In a battery tray, a row of six metal contact strips must be held down under a circuit board. The datum is the tray's top face, at the middle of the row.

- Pegs 2.0 mm across and 2.0 mm tall stand at x = -37, -22.2, -7.4, 7.4, 22.2 and 37 mm.
- On each peg lies a strip 0.3 mm thick and 5 mm wide. It is flat for 3 mm to each side of the row.
- The board's underside is 2.5 mm above the tray. It is screwed down and can press on this part.
- A cell pushes each strip's spring leaf outward with up to 5 N, 8.7 mm below the tray, which tends to lift the strip.
- The strips are at different voltages, up to 9 V, and must stay insulated.
- The room is 90 mm long.
- The shop's plastic parts scatter by 0.3 mm.
- Two go in each car, six a year.

One bar over all six pegs is quicker to fit than six washers, and PA12 insulates the strips from each other. The bar is 79 mm long and 5 mm wide, which stays on the strips' flat part.

The room that is left for its height is 2.5 - 0.3 = 2.2 mm. The board presses it onto the strips, so it needs no fastener. A bar drawn 2.2 mm high wouldn't be sure of that pressure. Bar and tray each scatter by 0.3 mm, so it could end 0.6 mm short of the board, and the leaves could then lift the strips by that much; or it could stand 0.6 mm too high and bend the board. The bar is therefore printed 2.2 + 0.6 + 0.1 = 2.9 mm high, as the model has it. Each bar is then rubbed down to 0.1 mm more than the room in its own tray, measured from the strips up to the board's level. That takes 0.6 mm off a bar and tray of nominal size, and 1.2 mm at most. Only the top is rubbed, because the holes' lead-in is in the underside. The pegs end 0.5 mm below the board, so they don't take that pressure.

Six close holes would jam, because bar and tray scatter separately. Only the hole at x = -7.4 is round, at 2.2 mm. The other five are slots 3.0 mm long, which give 0.5 mm of freedom each way along the bar and still locate it across. Their 0.2 mm of play on the pegs is less than the scatter, so a bar can bind. Each is tried on its own tray, and a hole or slot that binds is eased with a round needle file until the bar drops on. Wider holes would need 0.6 mm of play to save that work. The scatter could make it 1.2 mm, and the bar could then slip 0.6 mm to a side, where the strips' flat part leaves it 0.5 mm. About 1.4 mm of plastic remains beside each hole. The bar is printed flat, with its holes upright.

The model, in build123d:

```python
"""Contact keeper."""

import math
from functools import cache
from build123d import *

PLAY = 0.2  # where a piece only locates another
RELIEF = 0.4  # each way along a slot, which gives room for the distance of two close fits
LEAD_IN = 0.3
STRIP = 0.3  # contact strip
PEG_D = 2
CONTROLLER_SEAM = 18
CELL_PITCH = 14.8
CELLS_X = [(k - 2.5) * CELL_PITCH for k in range(6)]
TRAY_TOP = CONTROLLER_SEAM + 1.1
PEG_HOLE, KEEPER_W = PEG_D + PLAY, 5
CONTROLLER_BOARD_Z = 21.6
KEEPER_SPARE = 0.7  # on the height, to be rubbed down: 0.3 of scatter each for bar and tray, and 0.1 of squeeze
CUT = Mode.SUBTRACT


def pad(sketch, start, end, draft=0, on=Plane.XY, mode=Mode.ADD):
    """Extrudes a sketch from start to end along the plane's normal. It narrows on the way by the draft."""
    way = on.z_dir * math.copysign(1, end - start)
    for face in (on.offset(start) * sketch).faces():
        face = face if face.normal_at().dot(way) > 0 else -face
        extrude(face, abs(end - start), dir=way, taper=draft, mode=mode)


def rectangle(x0, x1, y0, y1, radius=0):
    with BuildSketch() as sketch:
        with Locations(((x0 + x1) / 2, (y0 + y1) / 2)):
            RectangleRounded(abs(x1 - x0), abs(y1 - y0), radius) if radius else Rectangle(abs(x1 - x0), abs(y1 - y0))
    return sketch.sketch


def outline(points, radius=0):
    with BuildSketch() as sketch:
        with BuildLine():
            Polyline(*points, close=True)
        make_face()
        if radius:
            fillet(sketch.vertices(), radius)
    return sketch.sketch


def block(x0, x1, y0, y1, start, end, draft=0, radius=0, on=Plane.XY, mode=Mode.ADD):
    pad(rectangle(x0, x1, y0, y1, radius), start, end, draft, on, mode)


def turned(profile, points=((0, 0),), on=Plane.XY, mode=Mode.ADD):
    """Revolves a profile of (radius, height) about the plane's normal, once at each point."""
    with BuildPart() as round_piece:
        revolve(Plane.XZ * outline(profile), Axis.Z)
    with Locations(*[on.location * Pos(*point) for point in points]):
        add(round_piece.part, mode=mode)


def seats(points, d, start, end, lead=LEAD_IN, draft=0, on=Plane.XY):
    """Holes with a lead-in chamfer at their mouth."""
    r, deep = d / 2 - abs(end - start) * math.tan(math.radians(draft)), math.copysign(lead, end - start)
    turned([(0, start), (d / 2 + lead, start), (d / 2, start + deep), (r, end), (0, end)], points, on, CUT)


def slot_holes(points, d, start, end):
    """Draws holes out along x."""
    with BuildSketch() as slots:
        with Locations(*points):
            SlotCenterToCenter(2 * RELIEF, d)
    pad(slots.sketch, start, end, mode=CUT)


@cache
def make_contact_keeper():
    """Lies on the contact strips, with one hole and five slots for the tray's pegs; the board above keeps it down.

    z = 0 is its underside, 0.3 above the tray's top face. It is drawn as printed; its top is rubbed down to suit its tray.
    """
    end, high = CELLS_X[-1] + KEEPER_W / 2, CONTROLLER_BOARD_Z - TRAY_TOP - STRIP + KEEPER_SPARE
    with BuildPart() as keeper:
        block(-end, end, -KEEPER_W / 2, KEEPER_W / 2, 0, high, 1, radius=1)
        seats([(at, 0) for at in CELLS_X], PEG_HOLE, 0, high, lead=0.2)
        slot_holes([(at, 0) for at in CELLS_X[:2] + CELLS_X[3:]], PEG_HOLE, 0, high)
    return keeper.part


result = make_contact_keeper()
```
